- Carries the geared motor that drives a router's depth screw by toothed belt. It also sets the belt's tension.
- Datum: the screw's axis, and the top face of a slotted crosspiece.
- Crosspiece: it begins 15 mm from the axis and is 40 mm deep. A 12 mm collar round the axis stands 1.5 mm proud. Its two slots, 25 and 45 mm from the axis, run across and take M4 nuts anywhere.
- Motor, hung underneath: 37 mm gearbox, six M3 holes on a 31 mm circle, and a 12 mm boss 7 mm off centre toward the screw. Its shaft stands 96.2 mm from the screw when the belt is tight.
- Belt: centred 20.5 mm above the crosspiece, pulling with up to 150 N. Between the slots it is up to 26 mm wide.
- Pulleys begin 7 mm above the crosspiece; plate and screw heads stay below that.
- 1,000 a year, in wood dust.

A flat plate does it, laser-cut from 3 mm S235 and zinc-plated. The belt pulls 19 mm above its middle: 150 x 19 = 2.9 N m, or 58 MPa where the slots leave 33 mm of the 42 mm width. With 3 mm there is room for button heads below the pulleys.

One end is a half circle of 21 mm radius round the gearbox. The plate runs 87.2 mm from the gearbox's centre and stops 1 mm short of the crosspiece's front face.

Two long slots, 4.5 mm wide, each take two bolts. The plate can slide 10 mm toward the screw, where it meets the collar, to loop the belt on, and 3.8 mm past the nominal place to tighten it. The slots lie 15.5 mm to either side of the middle, so a key reaches the bolts beside the belt.

The boss passes a 26.4 x 12.4 mm opening. It is symmetrical, so the motor can also be bolted on turned by half a turn, but that is wrong: its shaft then stands 14 mm farther from the screw, the plate can make up only 10 mm, and the belt won't go on. The boss must lie toward the screw.

The model, in build123d:

```python
"""Z motor plate. Origin on the gearbox's middle, x toward the lead screw; the slots set the belt's tension."""

from math import cos, radians, sin
from build123d import *

SIDES = (-1, 1)
CLEAR = {3: 3.4, 4: 4.5, 5: 5.5, 6: 6.6}
PLATE_T = 3


def polar(r, angle, about=(0, 0)):
    return about[0] + r * cos(radians(angle)), about[1] + r * sin(radians(angle))


STAND_B = 42
STAND_CORNER = 5
FACE_PCD, FACE_SLOT = 31, (26.4, 12.4)  # the six-hole face of a 37 mm gearmotor, whose boss of 12 stands 7 off centre
FACE_HOLES = [polar(FACE_PCD / 2, 30 + 60 * k) for k in range(6)]
CLAMP_BORE = 71
CLAMP_BACK = 50
BARREL_D = 69  # the router's barrel, held in a clamp of bore 71
CLAMP_Y = (CLAMP_BORE - BARREL_D) / 2  # the clamp, bored 2 wider than the barrel, stands so far off the router's axis
BUSH_H = 22
SK_AXIS = 20
KP_AXIS = 15
SLIDE_FACE = CLAMP_Y - CLAMP_BACK
SLIDE_Y = SLIDE_FACE - PLATE_T
ROD_Y = SLIDE_Y - BUSH_H / 2
TOWER_Y = ROD_Y - SK_AXIS
SCREW_Y = TOWER_Y + KP_AXIS
BELT_CENTRES = 96.2
Z_SHAFT_Y = SCREW_Y - BELT_CENTRES
Z_OFFSET = 7
Z_MOTOR_Y = Z_SHAFT_Y - Z_OFFSET
Z_PLATE_L, Z_PLATE_SLOT, Z_SLOT_X = TOWER_Y - Z_MOTOR_Y - 1, (46, 82), 15.5  # a key reaches the bolts beside the belt


def gearmotor_face():
    with BuildSketch() as face:
        SlotOverall(*FACE_SLOT)
        with Locations(*FACE_HOLES):
            Circle(CLEAR[3] / 2)
    return face.sketch


with BuildPart() as plate:
    with BuildSketch():
        Circle(STAND_B / 2)
        Rectangle(Z_PLATE_L, STAND_B, align=(Align.MIN, Align.CENTER))
        fillet(vertices().group_by(Axis.X)[-1], STAND_CORNER)
        add(gearmotor_face(), mode=Mode.SUBTRACT)
        with Locations(*[(sum(Z_PLATE_SLOT) / 2, s * Z_SLOT_X) for s in SIDES]):
            SlotCenterToCenter(Z_PLATE_SLOT[1] - Z_PLATE_SLOT[0], CLEAR[4], mode=Mode.SUBTRACT)
    extrude(amount=PLATE_T)

result = plate.part
```
